One a year: the head of a milling machine's vertical axis. It sits on the carriage's upright and hangs the ball screw. Sizes run from the screw's axis; "behind" is toward the upright.

- Below: the upright's top edge, 23 to 38 behind, 120 wide; two angle brackets, M8 at 60.5 behind, 38.5 either side.
- Above: a bearing block, M5 holes 46 apart, at the axis and 18 behind. The 16 mm screw passes down.
- Above: two motor walls, 66 wide, centred 47.5 behind and 23 ahead, fastened from below. The front one has a 36 mm gap in its foot.
- Below: a nut housing, 52 wide, from 20 behind to 22 ahead, rises to 21 mm under the plate; the 28 mm nut in it stands 4 mm higher. Two 10 x 18 rubber pegs must meet the housing 8 mm later.
- Below, near edge: a switch carrier with two M3, 13 behind and 3 ahead, 4.5 in from the edge, adjustable 1.5 mm each way. Its thin lead comes down beside it.

Thrust reaches 3.4 kN, up or down.

The plate works as a short bracket. At the upright's screws the moment is 3.4 kN x 30.5 mm = 104 N m. With three counterbores in that section, a 120 x 15 plate sees about 32 MPa, so 15 mm of 6061-T6 serves. It runs 83 mm behind the axis and 37 ahead, to cover the brackets and both walls.

Three M6 screws go down into the upright's edge. The bearing block and brackets use threads right through the plate. The motor walls' M4 heads are sunk in the underside.

The pegs sit 5 mm deep and stand 13 mm proud, so the housing meets them after 21 - 13 = 8 mm.

Two counterbored slots with 3 mm of run let the switch carrier shift 1.5 mm each way from above. A 7 mm hole passes its lead, and a 20 mm hole the screw. It is milled on both faces.

CAD program (FreeCAD, mm):

```python
"""Top plate.

The origin is the middle of the underside, so the screw's axis lies at x = 23, y = 0. x runs ahead, z up, and the near edge is at y = -60."""

import FreeCAD as App
import Part
from FreeCAD import Vector

EZ = Vector(0, 0, 1)
SIDES = (-1, 1)
CLEARANCE = {2: 2.4, 3: 3.4, 4: 4.5, 5: 5.5, 6: 6.6, 8: 9, 12: 13.5}
COUNTERBORE = {3: 6, 4: 8, 5: 10, 6: 11, 8: 15}
LEAD_IN = 0.5  # chamfer at the mouth of each seat
DRILL_POINT = 0.3  # a 118 degree point's length, in diameters
CELL = 45
BRACKET_W = 43
BRACKET_HOLE = CELL / 2
GUIDE_20_TOP = 30
GUIDE_30_TOP = 45
GANTRY_X = -409
PLATE_T, PLATE_W = 15, 120
CHEEK_W = 190
CHEEK_REAR = GANTRY_X - CHEEK_W / 2
BEAM_FACE = CHEEK_REAR + PLATE_T
CARRIAGE_Y = -265
A_REAR = BEAM_FACE + GUIDE_30_TOP
B_REAR = A_REAR + PLATE_T
B_FACE = B_REAR + PLATE_T
C_REAR = B_FACE + GUIDE_20_TOP
C_FACE = C_REAR + PLATE_T
A_UNDER, A_H = 325, 420
A_TOP = A_UNDER + A_H
HEAD_TOP = A_TOP + PLATE_T
EDGE_SCREW_PITCH = 45
GUARD_T = 8
GUARD_SCREW_IN = 3.5
GUARD_SCREW_X = (10, 26)
BUFFER_L = 18
BUFFER_SEAT = 9.8
BUFFER_PROUD = {"X": 13, "Y": 2, "Z": 13}  # they are met 4.5 past the ends of X, 3 past those of Y, and 8 over and 5 under Z's
Z_BUFFER_AT = (12, 18)
SCREW_WAY = 20
HOUSING_H = 22  # centre height
Z_SCREW_X = C_REAR - HOUSING_H
SUPPORT_ACROSS = 46
SUPPORT_ROWS = (0, -18)
TOWER_W = 66
TOWER_T = 12
TOWER_REAR = 55
TOWER_FRONT = 29
TOWER_WINDOW = 36
SETTING = 3  # the run of this plate's two slots, in which the switch carrier is set


def spaced(pitch, count):
    return [(k - (count - 1) / 2) * pitch for k in range(count)]


TOP_PLATE_AT = Vector(C_FACE - PLATE_W / 2, CARRIAGE_Y, A_TOP)
NEAR_EDGE = CARRIAGE_Y - PLATE_W / 2
UPPER_BUFFERS_AT = [Vector(Z_SCREW_X + Z_BUFFER_AT[0], CARRIAGE_Y + s * Z_BUFFER_AT[1], A_TOP) for s in SIDES]
TOP_PLATE_SCREWS = [Vector(A_REAR + PLATE_T / 2, CARRIAGE_Y + y, HEAD_TOP) for y in spaced(EDGE_SCREW_PITCH, 3)]
HEAD_BRACKET_SCREWS = [Vector(A_REAR - BRACKET_HOLE, CARRIAGE_Y + s * (PLATE_W - BRACKET_W) / 2, HEAD_TOP) for s in SIDES]
GUARD_SCREWS = [Vector(B_REAR + x, NEAR_EDGE + GUARD_T - GUARD_SCREW_IN, HEAD_TOP) for x in GUARD_SCREW_X]
FIXED_SCREWS = [Vector(Z_SCREW_X + x, CARRIAGE_Y + s * SUPPORT_ACROSS / 2, HEAD_TOP) for s in SIDES for x in SUPPORT_ROWS]
TOWER_WALLS = (PLATE_T / 2 - TOWER_REAR, TOWER_FRONT - TOWER_T / 2)
LEG_SCREWS = [Vector(Z_SCREW_X + x, CARRIAGE_Y + s * (TOWER_W + TOWER_WINDOW) / 4, A_TOP) for x in TOWER_WALLS for s in SIDES]


def opening(place, d, depth=PLATE_T, out=EZ):
    """A plain hole that enters at a place."""
    return Part.makeCylinder(d / 2, depth, place - TOP_PLATE_AT, out * -1)


def counterbored(places, d, sink, out=EZ):
    """The holes that screws with sunk heads pass through."""
    return ([opening(place, CLEARANCE[d], PLATE_T, out) for place in places]
            + [opening(place, COUNTERBORE[d], sink, out) for place in places])


def buffer_seat(place, d, depth):
    """A bored seat in the underside, with its lead-in and drill point."""
    at = place - TOP_PLATE_AT
    profile = [(0, 0), (d / 2 + LEAD_IN, 0), (d / 2, LEAD_IN), (d / 2, depth), (0, depth + DRILL_POINT * d), (0, 0)]
    face = Part.Face(Part.makePolygon([at + Vector(x, 0, z) for x, z in profile]))
    return face.revolve(at, EZ, 360)


def slot(place, width, run, depth):
    """A round-ended slot along x, cut down from a place."""
    at = place - TOP_PLATE_AT
    x, r = run / 2, width / 2
    a, b, c, d = (at + Vector(*p) for p in ((-x, -r, 0), (x, -r, 0), (x, r, 0), (-x, r, 0)))
    wire = Part.Wire([
        Part.LineSegment(a, b).toShape(),
        Part.Arc(b, at + Vector(x + r, 0, 0), c).toShape(),
        Part.LineSegment(c, d).toShape(),
        Part.Arc(d, at + Vector(-x - r, 0, 0), a).toShape(),
    ])
    return Part.Face(wire).extrude(Vector(0, 0, -depth))


def setting_slots(places, d, sink):
    """Counterbored slots, for screws whose piece is set along a direction."""
    return ([slot(place, COUNTERBORE[d], SETTING, sink) for place in places]
            + [slot(place, CLEARANCE[d], SETTING, PLATE_T) for place in places])


LEAD_HOLE_AT, LEAD_HOLE_D = Vector(B_REAR + 6, CARRIAGE_Y - 42, HEAD_TOP), 7  # the Z switch's lead passes the top plate
TOP_PLATE_HOLES = (counterbored(TOP_PLATE_SCREWS, 6, 6.5) + counterbored(LEG_SCREWS, 4, 4.5, EZ * -1)
                   + [opening(place, 5) for place in FIXED_SCREWS] + [opening(place, 8) for place in HEAD_BRACKET_SCREWS]
                   + [opening(Vector(Z_SCREW_X, CARRIAGE_Y, HEAD_TOP), SCREW_WAY), opening(LEAD_HOLE_AT, LEAD_HOLE_D)]
                   + [buffer_seat(place, BUFFER_SEAT, BUFFER_L - BUFFER_PROUD["Z"]) for place in UPPER_BUFFERS_AT])
TOP_PLATE_SLOTS = setting_slots(GUARD_SCREWS, 3, 8)

plate = Part.makeBox(PLATE_W, PLATE_W, PLATE_T, Vector(-PLATE_W / 2, -PLATE_W / 2, 0))
for tool in TOP_PLATE_HOLES + TOP_PLATE_SLOTS:
    plate = plate.cut(tool)

result = plate.removeSplitter()
Part.show(result)
```
